Small brackets stick out from the inner sides of two steel rails, 580 mm apart, and support the cross bars under a vehicle's deck. Please design the bracket; distances are from the rail's face.

The bar lies flat on top of it, with its end 1 mm from the rail, and is held by an M8 screw at 40. The tip of another M8 screw may come through the bar at 10. At worst the bar presses down with 1.23 kN, and since it bends, this can land on the bracket's tip. Two of the ten hold a battery strap by the same screw at 40.

A plate 470 mm wide, full of electrics, is lowered between facing brackets and must pass. The rails belong to a welded frame. We use 1,200 a year.

The plate leaves 55 mm on each side. I take 52, which gives 3 mm of clearance and 12 mm of metal beyond the middle of the M8 thread at 40. The tip's corners are rounded to 6 mm, so a plate lowered slightly askew slides past.

The piece is a flat S235 tongue, 30 mm wide, laser-cut, bevelled, drilled and tapped, and it welds straight to the rail.

The load pulls at the top edge, where a fillet doesn't fit: the bar's end leaves only 1 mm, and a fillet there would hold the bar up. So the top edge at the rail has a 4 mm bevel at 45 degrees, filled no higher than the top face, with a fillet along the bottom edge. The two welds are about 8 mm apart, so the upper one takes 1,230 x 52 / 8 = 8.0 kN. Even if only 2 of its 4 mm fuse, that is 8,000 / (30 x 2) = 133 MPa, which it can bear. The bevel ends 1.5 mm short of the hole at 10, so a copper plug keeps the weld out of the hole.

A 9 mm clear hole at 10 takes the tip of the other screw. That is also the weakest section: 21 mm of width is left, with the load 42 mm away. At 10 mm thick the modulus is 21 x 10² / 6 = 350 mm³ and the stress 1,230 x 42 / 350 = 148 MPa. At 8 mm it would be 231 MPa, right at yield. So it is 10 mm thick, which also gives the M8 a full thread.

The model, in build123d:

```python
"""Deck lug."""

from math import radians, sin, tan
from build123d import *

HATCH_SCREWS_Y = (-280, -99, 99, 280)
DECK_SCREW_Y = 250
TUBE = 40
CASTER_Y = 310
BEARER_L = 2 * CASTER_Y - TUBE
LUG_W = 30
DECK_LUG = (52, 10)
DECK_LUG_BEVEL = 4
DECK_M = 8
CLEAR = {3: 3.4, 4: 4.5, 5: 5.5, 6: 6.6, 8: 9, 10: 11, 12: 12.5}
UP = (Align.CENTER, Align.CENTER, Align.MIN)


def outline(corners):
    """A face inside corners (x, y) or (x, y, radius)."""
    points, turns = [Vector(c[0], c[1]) for c in corners], []
    for k, here in enumerate(points):
        r = corners[k][2] if len(corners[k]) > 2 else 0
        back, on = (points[k - 1] - here).normalized(), (points[(k + 1) % len(points)] - here).normalized()
        half = radians(back.get_angle(on)) / 2
        turns.append([here + back * (r / tan(half)), here + (back + on).normalized() * (r / sin(half) - r), here + on * (r / tan(half))] if r else [here])
    edges = []
    for turn, following in zip(turns, turns[1:] + turns[:1]):
        edges += [Edge.make_three_point_arc(*turn)] if len(turn) > 1 else []
        edges += [Edge.make_line(turn[-1], following[0])] if (turn[-1] - following[0]).length > 1e-6 else []
    return upward(Face(Wire(edges)))


def upward(face):
    return face if face.normal_at().Z > 0 else -face


def rounds(spots, d, z0, z1, plane=Plane.XY, mode=Mode.ADD):
    with Locations(*(plane.location * Pos(x, y, z0) for x, y in spots)):
        Cylinder(d / 2, z1 - z0, align=UP, mode=mode)


def holes(spots, d, z0=-100, z1=100, plane=Plane.XY):
    rounds(spots, d, z0, z1, plane, Mode.SUBTRACT)


DECK_LUG_THREAD, DECK_LUG_RELIEF = BEARER_L / 2 - DECK_SCREW_Y, BEARER_L / 2 - HATCH_SCREWS_Y[-1]

with BuildPart() as p:
    extrude(outline([(0, -LUG_W / 2), (DECK_LUG[0], -LUG_W / 2, 6), (DECK_LUG[0], LUG_W / 2, 6), (0, LUG_W / 2)]), DECK_LUG[1])
    chamfer(p.edges().group_by(Axis.X)[0].group_by(Axis.Z)[-1], DECK_LUG_BEVEL)  # for a weld flush with the top face, under the bar's end
    holes([(DECK_LUG_THREAD, 0)], DECK_M)
    holes([(DECK_LUG_RELIEF, 0)], CLEAR[DECK_M])  # room for the tip of a hatch screw

result = p.part
```
